The thumb of a gesture hand has three links beyond its base, and this is the middle one. Datum: the near pin, along x; y toward the thumb's back, z to the far pin, 29 mm on. Both pins are 1.5 mm.

At the near joint this link is the tongue, in a fork 11.8 mm wide inside with round bosses of 4.5 mm radius. It holds a gear wheel of 9.2 mm diameter between x −3.8 and −1.55, whose tail drives the link through a coil spring 2 × 4.4 mm, 6.2 mm from the pin. The tail is 0.8 mm thick and 6.2 mm wide, reaches 8.3 mm from the pin and swings 9° either way in the link. On the −x side the link runs on a 3 mm bush over the pin, against a pad in the fork; on the +x side it runs on the pin itself, with a bowed washer 3.8 mm wide and 0.4 mm thick between it and the fork.

At the far joint it is the fork, for a tongue 11.4 mm wide. It houses that joint's 6 × 21 mm gearmotor, face 5 mm short of the pin. The motor's sideways place is free, as the next wheel follows it. A sensor board of 3.2 × 6 × 0.8 mm sits at x −4.9, its top 5.5 mm short of the pin, and reads a shaded strip on the next link's rim.

Travel is −15 to 78° near and −15 to 90° far. A 10 N push on the thumb tip gives 490 and 200 mN m at the two joints. Two 0.7 mm leads arrive from the −x side. Indoor use, ten a year.

Length decides this link. Motor and shaft space take 26 of the 29 mm, so the motor's tail ends 3 mm from the near pin, where the gear wheel reaches out to 4.6 mm. On the centre line the two would collide. Shifted 1.7 mm toward +x, the motor's side lies at x −1.3 and passes the wheel with 0.25 mm to spare.

Resin suits the curved skin and the cavities at ten a year. The link is printed upright, then seat and thrust pad are milled and the bores drilled.

At the near end a barrel of 4.2 mm radius fits the fork, with a slot for the wheel's tail and a channel for the spring. The far end has round bosses out to x ±9.

Both ends are cut off obliquely on the palm side, by 51° and 35°, with 3 mm rounded rims, so the links can fold. The leads enter through a sleeve hole in the −x side; one runs up to the sensor, the other back along the motor's flat.

CAD program (build123d, mm):

```python
"""Thumb phalanx."""

import math
from bisect import bisect
from itertools import accumulate
from build123d import *

PIN = 1.5
UNDER = 0.01  # bores and thrust pads are printed with stock and then machined; they are drawn with only this much of it
PLAY = 0.2  # between faces that pass each other
LEAD_IN = 0.3
SKIN_MID = 1.0  # a skin's widest line, unless mid is given; this link is built with mid=0, level with the pins
EAR_IN = 5.9
LUG_IN, LUG_R = 3.9, 4.2
LUG_OUT = EAR_IN - PLAY
THROAT_R = 4.6  # room round the pin in both links
WHEEL_BACK = 3.8
CROWN_OUT = 4.6
CROWN_H = 2.25
WHEEL_FILLET = 1.0
PAD_D = 5.0
BUSH_D = 3.0
BOW_D = 3.8
BOW_T = 0.4
THRUST, THRUST_RING = 0.1, 5.4  # a side push that beats the washer moves the tongue this far, which is less than its room beside the wheel
TAIL_T, TAIL_HALF, TAIL_L, TAIL_SPRING, TAIL_SWING = 0.8, 3.1, 8.3, 6.2, 9
SMALL_D = 6.0
SMALL_L = 21.0
SMALL_FLATS = 5.0
SMALL_FACE = 5.0
SMALL_SEAT = 6.03
SMALL_SEAT_L = 12.0
SMALL_SCREW_AT = 6.0
SENSOR_W, SENSOR_L, SENSOR_T, SENSOR_AT = 3.2, 6.0, 0.8, (-4.9, 0.9, -5.5)  # joint sensor board; its sensor stands 0.5 under the middle of the shaded strip on the next link's rim, and sees a spot narrower than the strip
SPRING_D = 2.0
SPRING_L = 4.4
SEAT_PLAY = 0.2
SET_SCREW = 2.0
SET_SCREW_L = 4.0
SET_SCREW_PILOT = 0.85 * SET_SCREW
PROXIMAL_L = 29.0
PROXIMAL_SKIN = [(1.0, 7.6, -2.5, 7.5, (2.8, 3.4)), (4.5, 7.9, -5.0, 7.7, (2.7, 3.2)), (9.5, 8.1, -9.0, 7.8, (2.6, 2.8)), (16, 8.2, -9.7, 7.9, (2.6, 2.6)), (22, 8.1, -9.4, 7.9, (2.6, 2.7)),
                 (26, 8.0, -7.8, 7.8, (2.7, 3.0)), (29, 7.8, -5.0, 7.7, (2.8, 3.4))]
KNUCKLE_MITRES, END_MITRES, BACK_MITRE, MITRE_R = (28, 51), (35, 56), 17, 3.0
END_NOTCH = (2.8, -4.9, -3.7)  # beside the end joint's boss: diameter, y, and z from the pin
BOSS_OUT, BOSS_R, BOSS_DIMPLE = 9.0, 4.5, (3.4, 0.2)  # the round bosses at the thumb's pivots, and the dimple round each pin
END_MOTOR_X = 1.7
LEAD_SLEEVE = (2.8, 1.4, 4.0)
PHALANX_EXIT = ((-5.8, 2.4, 14.4), (-0.75, 0, -0.65))
LEAD_WAY_Y = (1.5, 3.4)  # in the phalanx: up to the sensor, and back along the motor's flat, away from the knuckle's gears
LEAD_WAY = [(-5.8, 10.1), (-0.2, 10.1), (-0.2, 3), (1.6, 3), (1.6, 16.2), (-3.4, 16.2), (-3.4, 20.5), (-5.8, 20.5)]


def sin(degrees):
    return math.sin(math.radians(degrees))


def cos(degrees):
    return math.cos(math.radians(degrees))


def side(x):
    """Sketch plane with coordinates (y, z); extrudes toward +x."""
    return Plane.YZ.offset(x)


def front(y):
    """Sketch plane with coordinates (x, z); extrudes toward the palm side."""
    return Plane.XZ.offset(-y)


def slab(x0, x1, y0, y1, z0, z1, mode=Mode.ADD):
    with Locations(((x0 + x1) / 2, (y0 + y1) / 2, (z0 + z1) / 2)):
        Box(abs(x1 - x0), abs(y1 - y0), abs(z1 - z0), mode=mode)


def round_x(d, x0, x1, y=0.0, z=0.0, mode=Mode.ADD):
    with Locations(((x0 + x1) / 2, y, z)):
        Cylinder(d / 2, abs(x1 - x0), rotation=(0, 90, 0), mode=mode)


def round_y(d, y0, y1, x=0.0, z=0.0, mode=Mode.ADD):
    with Locations((x, (y0 + y1) / 2, z)):
        Cylinder(d / 2, abs(y1 - y0), rotation=(90, 0, 0), mode=mode)


def round_z(d, z0, z1, x=0.0, y=0.0, mode=Mode.ADD):
    with Locations((x, y, (z0 + z1) / 2)):
        Cylinder(d / 2, abs(z1 - z0), mode=mode)


def bore(d, mouth, along, depth, lead=LEAD_IN):
    """A hole for a drill or reamer of size d, with a lead-in chamfer at its mouth."""
    r = (d - UNDER) / 2
    with Locations(Plane(mouth, z_dir=along).location):
        Cylinder(r, depth, align=UPWARD, mode=CUT)
        Cone(r + lead, r, lead, align=UPWARD, mode=CUT)


def two_flats(d, across, z0, z1):
    """A motor's case along z with its flats toward +y and -y, or the room for it."""
    with BuildPart(mode=Mode.PRIVATE) as case:
        round_z(d, z0, z1)
        slab(-d, d, -across / 2, across / 2, z0, z1, KEEP)
    return case.part


CUT, KEEP, UPWARD = Mode.SUBTRACT, Mode.INTERSECT, (Align.CENTER, Align.CENTER, Align.MIN)


def section(z, half, y0, y1, n_back, n_palm, mid):
    """A link's outline at height z: two superellipse halves that meet on its widest line."""
    edges = []
    for high, power in ((y1 - mid, n_back), (y0 - mid, n_palm)):
        turns = [k * math.pi / 200 for k in range(201)]
        fine = [Vector(half * math.copysign(abs(math.cos(t)) ** (2 / power), math.cos(t)), mid + high * (math.sin(t) ** (2 / power) if 0 < k < 200 else 0), z) for k, t in enumerate(turns)]
        run = [0, *accumulate((b - a).length for a, b in zip(fine, fine[1:]))]
        spots = [(bisect(run, s := run[-1] * k / 10) - 1, s) for k in range(1, 10)]
        points = [fine[0], *(fine[i] + (fine[i + 1] - fine[i]) * ((s - run[i]) / (run[i + 1] - run[i])) for i, s in spots), fine[-1]]
        ways = [Vector(0, sign * high, 0).normalized() * (run[-1] / 10) for sign in (1, -1)]
        edges.append(Edge.make_spline(points, ways, parameters=list(range(11)), scale=False))
    return Wire(edges)


def even(rows, count):
    """Rows at even steps, on curves that pass through the given ones and never overshoot them."""
    steps = [math.hypot(b[0] - a[0], max(abs(v - u) for u, v in zip(a[1:4], b[1:4]))) for a, b in zip(rows, rows[1:])]
    rates = [[(v - u) / h for u, v in zip(a, b)] for a, b, h in zip(rows, rows[1:], steps)]
    slopes = [rates[0], *([2 * p * q / (p + q) if p * q > 0 else 0 for p, q in zip(a, b)] for a, b in zip(rates, rates[1:])), rates[-1]]
    for i in range(count):
        s, k = i * sum(steps) / (count - 1), 0
        while k < len(steps) - 1 and s > steps[k]:
            s, k = s - steps[k], k + 1
        t, h = s / steps[k], steps[k]
        yield [(1 + 2 * t) * (1 - t) ** 2 * a + t * (1 - t) ** 2 * h * p + t * t * (3 - 2 * t) * b + t * t * (t - 1) * h * q for a, b, p, q in zip(rows[k], rows[k + 1], slopes[k], slopes[k + 1])]


def skin(rows, mid=SKIN_MID, inset=0.0, lift=0.0, count=20):
    """The smooth outer body of a link; inset gives the room inside its wall, lift moves it toward the back."""
    flat = [(z, half - inset, y0 + inset + lift, y1 - inset + lift, *n, mid + lift) for z, half, y0, y1, n in rows]
    return Solid.make_loft([section(*row) for row in even(flat, count)])


def add_ears(r, half_width, z, edge):
    """The round end of a fork, before its throat is cut."""
    with BuildPart(mode=Mode.PRIVATE) as ears:
        round_x(2 * r, -half_width, half_width, z=z)
        fillet(ears.edges().filter_by(GeomType.CIRCLE), edge)
    add(ears.part)


def cut_fork(motor_x=0.0, lean=0.0):
    """Throat, thrust pad, motor seat and sensor pocket of a fork. The motor slides in from the throat to a shoulder at its tail; it is keyed by its flats, and held by a set screw."""
    round_x(2 * THROAT_R, -EAR_IN, EAR_IN, mode=CUT)
    slab(-EAR_IN, EAR_IN, -THROAT_R, THROAT_R, 0, 2 * THROAT_R, CUT)
    cut_wheel_room(motor_x)
    tail, reamed_to, screw_z = -SMALL_FACE - SMALL_L, -SMALL_FACE - SMALL_SEAT_L, -SMALL_FACE - SMALL_SCREW_AT
    with Locations(Pos(motor_x, 0, 0) * Rot(lean, 0, 0)):
        round_z(SMALL_D + SEAT_PLAY, THROAT_R, -SMALL_FACE, mode=CUT)
        bore(SMALL_SEAT, (0, 0, -SMALL_FACE), (0, 0, -1), SMALL_SEAT_L, (SMALL_D + SEAT_PLAY - SMALL_SEAT + UNDER) / 2)
        add(two_flats(SMALL_D + SEAT_PLAY, SMALL_FLATS + SEAT_PLAY, reamed_to, tail), mode=CUT)
        round_z(SMALL_D - 1.8, tail, tail - 2.5, mode=CUT)  # room for its leads
        round_y(SET_SCREW_PILOT - UNDER, 0, SMALL_FLATS / 2 + SET_SCREW_L, z=screw_z, mode=CUT)
        round_y(SET_SCREW + PLAY, SMALL_FLATS / 2 + SET_SCREW_L, 15, z=screw_z, mode=CUT)
    x, y, z = SENSOR_AT
    for left, top in ((x - SENSOR_W / 2 - 0.1, z + 0.8), (-EAR_IN, -2)):  # the board's edge lies in a groove under the ear
        slab(left, motor_x - 1, y - SENSOR_L / 2 - 0.1, y + SENSOR_L / 2 + 0.1, z - SENSOR_T, top, CUT)
    slab(x - 1, motor_x - 2, y - 0.7, y + 2.4, z - SENSOR_T - 2.5, z, CUT)  # room for the sensor's wires
    round_x(PAD_D, -EAR_IN, UNDER - LUG_OUT)


def cut_wheel_room(motor_x):
    back = motor_x - WHEEL_BACK
    round_x(2 * (CROWN_OUT + PLAY), back - PLAY, back + CROWN_H + 0.3, mode=CUT)


def cut_pin_bores(half_width, z=0.0):
    """For the pin of a driven joint, which comes in from the left."""
    bore(PIN, (-half_width, 0, z), (1, 0, 0), 2 * half_width)


def cut_tongue(motor_x=0.0, right_lug=LUG_IN):
    """Room for the gears between a tongue's lugs, slot for the wheel's tail, spring channel, the washer's recess, and the bores that run on bush and pin."""
    back = motor_x - WHEEL_BACK
    round_x(2 * THROAT_R, back - PLAY, right_lug, mode=CUT)
    cut_wheel_room(motor_x)
    stop = lambda z: (TAIL_HALF + z * sin(TAIL_SWING)) / cos(TAIL_SWING)  # the tail's side lands flat on the slot's wall before the spring closes
    knee, end = CROWN_OUT + WHEEL_FILLET, TAIL_L + 0.7
    with BuildSketch(side(back - PLAY), mode=Mode.PRIVATE) as slot:
        wall = [(stop(knee), 0), (stop(knee), knee), (stop(end), end)]
        Polygon(*wall, *[(-y, z) for y, z in wall[::-1]], align=None)
    add(Solid.extrude(slot.sketch.face(), (TAIL_T + 2 * PLAY, 0, 0)), mode=CUT)
    middle = back + TAIL_T / 2
    slab(middle - SPRING_D / 2 - 0.1, middle + SPRING_D / 2 + 0.1, -SPRING_L / 2, SPRING_L / 2, -2 * LUG_R, TAIL_SPRING + SPRING_D / 2 + 0.3, CUT)
    round_x(THRUST_RING, LUG_OUT, EAR_IN - THRUST)
    round_x(BOW_D + 1.5 * PLAY, EAR_IN - BOW_T, EAR_IN, mode=CUT)
    bore(BUSH_D, (-LUG_OUT, 0, 0), (1, 0, 0), LUG_OUT, PLAY)
    round_x(PIN - UNDER, 0, EAR_IN, mode=CUT)


def cut_mitre(link, frame):
    """Cuts the palm side of a thumb link's end back to the plane of frame, and rounds the rim."""
    split(bisect_by=Plane(frame), keep=Keep.BOTTOM)
    face = link.faces().filter_by(Plane(frame))[0]
    fillet(face.edges().filter_by(GeomType.LINE, reverse=True), MITRE_R)


def add_thumb_fork(length, motor_x=0.0):
    """The far end of a thumb link, where two round bosses carry the pin."""
    add_ears(BOSS_R, BOSS_OUT, length, 1.0)
    d, depth = BOSS_DIMPLE
    round_x(d, BOSS_OUT - depth, BOSS_OUT, z=length, mode=CUT)
    back = motor_x - WHEEL_BACK
    slab(back - 2 * PLAY, back + TAIL_T + 2 * PLAY, -TAIL_L, 0, length - TAIL_HALF - 0.6, length, CUT)  # the wheel's tail dips in here at full flexion


def add_thumb_tongue():
    """The near end of a thumb link, cut back on the back, with the barrel that fits between the bosses."""
    with Locations(Rot(BACK_MITRE, 0, 0)):
        slab(-12, 12, 0, 20, -20, 0, CUT)
    round_x(2 * LUG_R, -LUG_OUT, LUG_OUT)
    for s in (1, -1):
        round_x(2 * (BOSS_R + PLAY), s * LUG_OUT, s * 12, mode=CUT)


def exit_frame(inner_end, outward):
    return Plane(inner_end, x_dir=Vector(0, 1, 0).cross(Vector(outward)), z_dir=outward).location


def cut_exit(place, sleeve):
    """The hole of a lead sleeve, with a shoulder at its inner end."""
    d, inside, length = sleeve
    with Locations(exit_frame(*place)):
        round_z(d, 0, length + 2, mode=CUT)
        round_z(inside + 2 * PLAY, -1.5, 0, mode=CUT)


with BuildPart() as phalanx:
    add(skin(PROXIMAL_SKIN, mid=0))
    cut_mitre(phalanx, Rot(180 - KNUCKLE_MITRES[1], 0, 0))
    cut_mitre(phalanx, Pos(0, 0, PROXIMAL_L) * Rot(END_MITRES[0], 0, 0))
    d, y, z = END_NOTCH
    round_x(d, 2.9, BOSS_OUT, y, PROXIMAL_L + z, CUT)
    add_thumb_tongue()
    add_thumb_fork(PROXIMAL_L, END_MOTOR_X)
    cut_tongue()
    with Locations((0, 0, PROXIMAL_L)):
        cut_fork(END_MOTOR_X)
    cut_pin_bores(BOSS_OUT, PROXIMAL_L)
    with BuildSketch(front(LEAD_WAY_Y[1])):
        Polygon(*LEAD_WAY, align=None)
    extrude(amount=LEAD_WAY_Y[1] - LEAD_WAY_Y[0], mode=CUT)
    cut_exit(PHALANX_EXIT, LEAD_SLEEVE)

result = phalanx.part
```
